A moulded plastic cooling fan, 66 across, runs on the tail of a spindle at 24,000 rpm. It needs a core that centres it, drives it and takes the clamping force, since plastic would creep under the screw.

From the shaft's shoulder (13.5 across) the stub is 10 h7, 20 long, with two flats 8 apart. The flats stop 1 mm short of the shoulder. An M5 screw in the end pulls a washer, 15 outside, toward the shoulder. The fan's hub is moulded round your part. It is 19 across outside and reaches 19.7 from the shoulder. The air is dusty and warm. 4,000 a year, and the fan is balanced on this bore.

Bar of 6061-T6, 14 across, is turned and knurled; the plastic flows into the knurl and cannot slip or pull off. Aluminium adds little mass to the shaft's tail and does not creep like the hub.

The bush is 20.2 long. It stands 0.2 beyond the shaft's end and 0.5 beyond the plastic, so the washer clamps metal against the shoulder and touches neither.

The bore is 10.02, close enough to repeat the balance each time the fan is fitted. Two flats 8.1 apart carry the torque. They are broached, which cuts both in one stroke right through.

At the shoulder end the bore opens to 11 for 1.5 mm. Without that, the bush would ride up where the shaft's flats run out, and never seat.

The part in CadQuery (millimetres):

```python
"""Fan bush."""

import cadquery as cq

BREAK = 0.5  # room all round the stub where the bore opens at the shoulder
STUB_D = 10
STUB_L = 20
STUB_AF = 8
FAN_BUSH_D, FAN_BUSH_SINK, FAN_PLAY = 14, 1.5, 0.02  # a knurled bush, moulded in, centres the fan and takes the screw's load
FAN_L = STUB_L + 0.2  # the bush stands proud of the shaft, so that the washer clamps it


def stub_bore():
    flats = cq.Workplane("XY").rect(2 * STUB_D, STUB_AF + 0.1).extrude(-FAN_L)
    return cq.Workplane("XY").circle((STUB_D + FAN_PLAY) / 2).extrude(-FAN_L).intersect(flats)


result = (
    cq.Workplane("XY")
    .circle(FAN_BUSH_D / 2)
    .extrude(-FAN_L)
    .cut(stub_bore())
    .faces(">Z")
    .workplane(origin=(0, 0, 0))
    .hole(STUB_D + 2 * BREAK, FAN_BUSH_SINK)  # clears the run-out of the flats
)
```
